Design the cover of a mower's electronics tub; its raised middle is the user's console, in full sun and rain. Datum: ground under the rear axle; x forward, y left, z up, mm.

- Tub: rim z 131; 2.8 holes at x -147.5 (y ±58), -60, 45, 135, 222 (±117.5), 309 (±67.6); opening 209 wide, x -134.5 to 326.5; round it a hollow seal 4.2 high, in a groove 3 deep that runs 3 to 7.5 outside the opening's edge.
- Height dial: upright 28 mm journal at x 155 with O-ring 28 x 2; the dial rests on the lid at z 181 and carries the cutting head, 12 N; the dial's 30-degree lug must stop after 300 degrees.
- Stop button: 5 mm trunnions at x -32, z 186, out to y ±48.5, dropped in from above; a bezel, screwed down at (-19, ±53), (44, ±53), holds them in. Two 10 mm springs under the button stand on z 178 at (17, ±18).
- Shell posts: 21 mm feet on z 148 at (250, ±45), (-30, ±90); together they take 66 N sideways.
- Display board: top z 172; 2.9 screws at (33, ±30), (86, ±40); keys at x 68, y ±12, ±36, under a mat 19 x 91 x 1.5; display 14 x 44 at x 91, under a window 18.8 x 48.8 x 1.5.
- Rain pins: 3 mm, x -33, y ±4.
- Vent: 28 mm membrane at (-88, 66), through which the tub breathes as the cutting head's bellows moves.
- Below, the cutting head rises to z 174.2.

30,000 yearly.

Sun on the console decides for ASA, injection moulded between two plates. The wall is 3.5 mm.

The lid rises in three steps. A tray at z 148 carries the posts, a plateau at z 178 the dial and stop button, and a deck at z 186 the keys and display. The plateau's ceiling is at 174.5, so the cutting head clears it by 0.3 mm. That is tight and needs checking on first mouldings.

The dial's journal turns in a 28.3 mm bore. Above it, a 31.3 mm seat leaves 1.65 mm for the 2 mm O-ring, a squeeze of 17%. A 30-degree lug meets the dial's own lug and leaves 300 degrees of turn.

The trunnion seats are open at the top. The rain pins stand in a dish 2 mm deep, where water gathers and bridges them. A lip under the flange leads the lid into the tub.

The model, in CadQuery:

```python
"""Lid."""

import math
import cadquery as cq

WALL = 3.5
DRAFT = 1  # degrees, walls
RIB_DRAFT = 0.6  # degrees, ribs, bosses and bores
INSIDE_R, OUTSIDE_R = WALL / 2, 4  # where two walls meet
ST35 = (2.8, 3.9, 8)
ST29 = (2.3, 3.3, 7)
CONSOLE_Z, DECK_Z = 178, 186
DIAL_X = 155
DIAL_Z = CONSOLE_Z + 1
BUTTON_PIVOT = (-32, 186)  # x, z
TRUNNION_Y, TRUNNION_D = 48.5, 5
BUTTON_SPRING = (49, 18)
BEZEL_SCREWS = [(-19, 53), (44, 53)]
DECK_X, DECK_Y = (55, 108), 54
KEY_X = 68
KEY_YS = (-36, -12, 12, 36)
KEY_MAT = 1.5
KEY_HOLE, KEY_LAND = 14, 2.5  # the free web's diameter, and the mat beyond it
DISPLAY_X, DISPLAY_SIZE = 91, (14, 44)
WINDOW_LAP, GATE_POCKET = 2.4, (1, 6)  # the window's rim; depth and width of the room for its gate
RAIN_PIN, RAIN_DISH = (-33, 4), (5, 9, 2)  # the dish: half length, half width, depth
TICKS = 9  # one for each 5 mm of cutting height
FRONT_POST, REAR_POST = (250, 45), (-30, 90)
POST_SPIGOT = (6.4, 2.5)  # diameter, height: the washer stops on it
TUB_PLAN, TUB_CORNER = [(-138, 84), (-114, 108), (232, 108), (330, 42)], 18
RIM_Z = 131
LID_Z = 148
RIM_W = 14
LID_SCREWS = [(-147.5, 58), (-60, 117.5), (45, 117.5), (135, 117.5), (222, 117.5), (309, 67.6)]
PLATEAU = [(-46, 58), (-38, 66), (190, 66), (218, 36)]
VENT_AT = (-88, 66)
VENT_D = 22
VENT_Z = LID_Z + 3  # its seat stands above the water that runs over the lid
CUT = 40
CUT_RANGE = (20, 60)
LEAD = 48
JOURNAL_D = 28
DIAL_SWING = 360 * (CUT_RANGE[1] - CUT) / LEAD
DIAL_STOP = 180 - DIAL_SWING  # degrees that the lug and its stop each take
BOARD = 1.6
DISPLAY_Z = 170.4
DISPLAY_SCREWS = [(33, 30), (86, 40)]


def slope(degrees):
    return math.tan(math.radians(degrees))


def polar(r, degrees, centre=(0, 0)):
    return centre[0] + r * math.cos(math.radians(degrees)), centre[1] + r * math.sin(math.radians(degrees))


def pairs(points):
    """Each point and its mirror image on the right side."""
    return [(x, side * y) for x, y in points for side in (1, -1)]


def both(half):
    """The whole outline, counter-clockwise, from its left half."""
    return [(x, -y) for x, y in half] + list(half)[::-1]


def grown(points, by):
    """A counter-clockwise polygon with its sides moved outward."""
    corners = [cq.Vector(*p) for p in points]
    normals = [(b - a).normalized().cross(cq.Vector(0, 0, 1)) for a, b in zip(corners, corners[1:] + corners[:1])]
    return [p + (m + n) * (by / (1 + m.dot(n))) for p, m, n in zip(corners, normals[-1:] + normals, normals)]


def outline(points, z, by=0, radius=0):
    """A convex polygon, moved outward by `by`, with round corners that stay concentric."""
    corners = grown(points, by)
    r = radius and radius + by
    arcs = []
    for a, b, c in zip(corners[-1:] + corners, corners, corners[1:] + corners[:1]):
        back, on = (a - b).normalized(), (c - b).normalized()
        half = back.getAngle(on) / 2
        reach = r / math.tan(half)
        middle = b + (back + on).normalized() * (r / math.sin(half) - r)
        arcs.append((b + back * reach, middle, b + on * reach))
    path = cq.Workplane("XY", origin=(0, 0, z)).moveTo(arcs[-1][2].x, arcs[-1][2].y)
    for start, middle, end in arcs:
        path = path.lineTo(start.x, start.y)
        if r:
            path = path.threePointArc((middle.x, middle.y), (end.x, end.y))
    return path.close().val()


def block(points, z0, z1, by=0, lean=DRAFT, radius=0):
    """An outline drawn from z0 to z1; its sides lean in on the way."""
    steps = (z0, by), (z1, by - abs(z1 - z0) * slope(lean))
    return cq.Workplane(obj=cq.Solid.makeLoft([outline(points, z, b, radius) for z, b in steps], True))


def oblong(x0, x1, y0, y1):
    return [(x0, y0), (x1, y0), (x1, y1), (x0, y1)]


def peg(points, z0, z1, d):
    """Bosses or cored holes, d across at z0 and drafted toward z1."""
    h = abs(z1 - z0)
    cone = cq.Solid.makeCone(
        d / 2, d / 2 - h * slope(RIB_DRAFT), h, cq.Vector(0, 0, z0), cq.Vector(0, 0, math.copysign(1, z1 - z0))
    )
    return cq.Workplane("XY").pushPoints(points).eachpoint(lambda loc: cone.moved(loc))


def bore(points, z0, z1, d):
    return cq.Workplane("XY", origin=(0, 0, z0)).pushPoints(points).circle(d / 2).extrude(z1 - z0)


def rib(a, b, z0, z1, thick=2):
    """A drafted rib from a to b, with its root at z0."""
    a, b = cq.Vector(*a), cq.Vector(*b)
    side = (b - a).normalized().cross(cq.Vector(0, 0, thick / 2))
    return block([(p.x, p.y) for p in (a + side, b + side, b - side, a - side)], z0, z1, lean=RIB_DRAFT)


def valleys(body, z):
    """The inside corners around the foot of what stands on the ledge at this height."""
    ledge = body.faces("|Z").filter(lambda f: abs(f.Center().z - z) < 0.01).val()
    return body.newObject(ledge.innerWires()[0].Edges())


def crowned(body, radius):
    """The body with its top edge rounded."""
    return body.edges(">Z").fillet(radius)


def ring_piece(r, z0, z1, thick, degrees):
    """So many degrees of a drafted ring rib with its root at z0, about +x."""
    less = abs(z1 - z0) * slope(RIB_DRAFT)
    ring = (
        cq.Workplane("XZ")
        .polyline([(r - thick / 2, z0), (r + thick / 2, z0), (r + thick / 2 - less, z1), (r - thick / 2 + less, z1)])
        .close()
        .revolve(360, (0, 0, 0), (0, 1, 0))
    )
    return ring.intersect(block([(0, 0), polar(2 * r, -degrees / 2), polar(2 * r, degrees / 2)], z0, z1, lean=RIB_DRAFT))


def display_opening(z0, z1, by):
    long, wide = DISPLAY_SIZE
    return block(oblong(DISPLAY_X - long / 2, DISPLAY_X + long / 2, -wide / 2, wide / 2), z0, z1, by, 0, 2)


def key_mat(z0, z1, by, lean):
    half = KEY_HOLE / 2 + KEY_LAND
    return block(oblong(KEY_X - half, KEY_X + half, KEY_YS[0] - half, KEY_YS[-1] + half), z0, z1, by, lean, 3)


def tub_outline(z0, z1, by, lean=DRAFT):
    return block(both(TUB_PLAN), z0, z1, by, lean, TUB_CORNER)


def fold_radius(inset):
    """The radius of a fold, at this depth in the wall."""
    return OUTSIDE_R + (INSIDE_R - OUTSIDE_R) * inset / WALL


def lid_body(inset=0):
    tray = tub_outline(RIM_Z - 3 - inset, LID_Z - inset, -WALL - 0.2 - inset, 2)
    plateau = block(both(PLATEAU), CONSOLE_Z - inset, LID_Z - 8, -inset, -4, 12)
    deck = block(oblong(*DECK_X, -DECK_Y, DECK_Y), DECK_Z - inset, CONSOLE_Z - 6, -inset, -5, 6)
    body = crowned(tray, fold_radius(inset)).union(crowned(plateau, fold_radius(inset))).union(crowned(deck, 1.5))
    body = valleys(body, LID_Z - inset).fillet(fold_radius(WALL - inset))
    return valleys(body, CONSOLE_Z - inset).fillet(1.2 + inset)  # the bezel stands close behind the deck


axis, below = (DIAL_X, 0), CONSOLE_Z - WALL
px, pz = BUTTON_PIVOT
# Blind holes from above: places, face, screw
posts, seat = pairs([FRONT_POST, REAR_POST]), (TRUNNION_D + 0.3) / 2
from_above = [(posts, LID_Z, ST35), (pairs(BEZEL_SCREWS), CONSOLE_Z, ST29)]
rain_x, (long, wide, deep) = RAIN_PIN[0], RAIN_DISH
dish = oblong(rain_x - long, rain_x + long, -wide, wide)
pocket = DISPLAY_SIZE[0] / 2 + WINDOW_LAP + GATE_POCKET[0]
board_posts = [(pairs(DISPLAY_SCREWS[:1]), CONSOLE_Z), (pairs(DISPLAY_SCREWS[1:]), DECK_Z)]
springs = pairs([(px + BUTTON_SPRING[0], BUTTON_SPRING[1])])

lid = lid_body().union(tub_outline(RIM_Z, RIM_Z + WALL, RIM_W))
lid = valleys(lid, RIM_Z + WALL).fillet(INSIDE_R)
lid = lid.cut(lid_body(WALL))
lid = lid.cut(tub_outline(RIM_Z, RIM_Z - 4, 0).cut(tub_outline(RIM_Z, RIM_Z - 4, -WALL - 0.4, 8)))  # its lip leads into the tub

rib_room = lid_body(WALL / 2).cut(block(both(PLATEAU), 120, 160, 0.5, 0, 12))
for x in (-75, 10, 60, 110, 160, 236):
    lid = lid.union(rib((x, -110), (x, 110), LID_Z - 1, LID_Z - 8).intersect(rib_room))
for points, z, size in from_above:
    lid = lid.union(peg(points, z - 1, z - 12.5, size[2]))
for points, z in board_posts:
    lid = lid.union(peg(points, z - 1, DISPLAY_Z + BOARD, ST29[2]))
lid = lid.union(peg(pairs([RAIN_PIN]), CONSOLE_Z - 1, CONSOLE_Z - 7, 6.4))
lid = lid.union(
    block(dish, CONSOLE_Z, CONSOLE_Z + deep, 1.6, 3, 4).cut(block(dish, CONSOLE_Z, CONSOLE_Z + deep, 0, -10, 4))
)  # rain gathers in this dish and bridges the pins

# Seats of the rubber posts, the vent, the dial and the stop button
lid = (
    lid.union(peg(posts, LID_Z - 1, LID_Z + POST_SPIGOT[1], POST_SPIGOT[0]))
    .union(peg([VENT_AT], LID_Z - 1, VENT_Z, VENT_D + 2 * WALL))
    .union(peg([axis], CONSOLE_Z - 1, DIAL_Z + 2, JOURNAL_D + 9))
    .union(ring_piece(23.5, CONSOLE_Z - 1, DIAL_Z + 4, 3, DIAL_STOP).translate((*axis, 0)))
)
for y in (TRUNNION_Y - 3, 3 - TRUNNION_Y):
    lid = lid.union(rib((px - 5.5, y), (px + 5.5, y), CONSOLE_Z - 1, pz + 2.4, 3))
lid = lid.union(peg(springs, CONSOLE_Z - 1, CONSOLE_Z + 5, 7.6))
lid = lid.union(peg(pairs(DISPLAY_SCREWS[:1]), CONSOLE_Z - 1, CONSOLE_Z + 6, ST29[2]))
trunnion_slot = (
    cq.Workplane("XZ")
    .moveTo(px - seat, pz + 3)
    .lineTo(px - seat, pz)
    .threePointArc((px, pz - seat), (px + seat, pz))
    .lineTo(px + seat, pz + 3)
    .close()
    .extrude(60, both=True)
)
lid = lid.cut(trunnion_slot).cut(peg(springs, CONSOLE_Z + 5, CONSOLE_Z, 4))
lid = lid.cut(bore([axis], below - 1, DIAL_Z + 3, JOURNAL_D + 0.3))
lid = lid.cut(bore([axis], DIAL_Z - 0.7, DIAL_Z + 3, JOURNAL_D + 3.3))  # seat of the O-ring

# Scale of the cutting height, keys and display
for k in range(TICKS):
    a = 180 + DIAL_SWING * (2 * k / (TICKS - 1) - 1)
    lid = lid.cut(rib(polar(35, a, axis), polar(39 + 3 * (k % 2 == 0), a, axis), CONSOLE_Z + 1, CONSOLE_Z - 0.4, 1.2))
lid = (
    lid.cut(bore([(KEY_X, y) for y in KEY_YS], DECK_Z - 4, DECK_Z + 1, KEY_HOLE))
    .cut(key_mat(DECK_Z, DECK_Z - KEY_MAT, 0.2, DRAFT))
    .cut(display_opening(DECK_Z - 4, DECK_Z + 1, 0))
    .cut(display_opening(DECK_Z - 1.5, DECK_Z + 1, WINDOW_LAP + 0.2))
)
# A pocket on each side of the window takes its gate, whichever way round it lies
gate = oblong(DISPLAY_X - pocket, DISPLAY_X + pocket, -GATE_POCKET[1] / 2, GATE_POCKET[1] / 2)
lid = lid.cut(block(gate, DECK_Z - 1.5, DECK_Z + 1, lean=-DRAFT))

for points, z, size in from_above:
    lid = lid.cut(bore(points, z + POST_SPIGOT[1], z - 10.6, size[0]))
for points, _ in board_posts:
    lid = lid.cut(bore(points, DISPLAY_Z, DISPLAY_Z + BOARD + 9, ST29[0]))
lid = (
    lid.cut(bore(pairs(LID_SCREWS), RIM_Z - 1, RIM_Z + 4, ST35[1]))
    .cut(bore(pairs([RAIN_PIN]), CONSOLE_Z - 8, CONSOLE_Z + 4, 2.92))
    .cut(peg([VENT_AT], LID_Z - WALL, VENT_Z, VENT_D))
)

result = lid
```
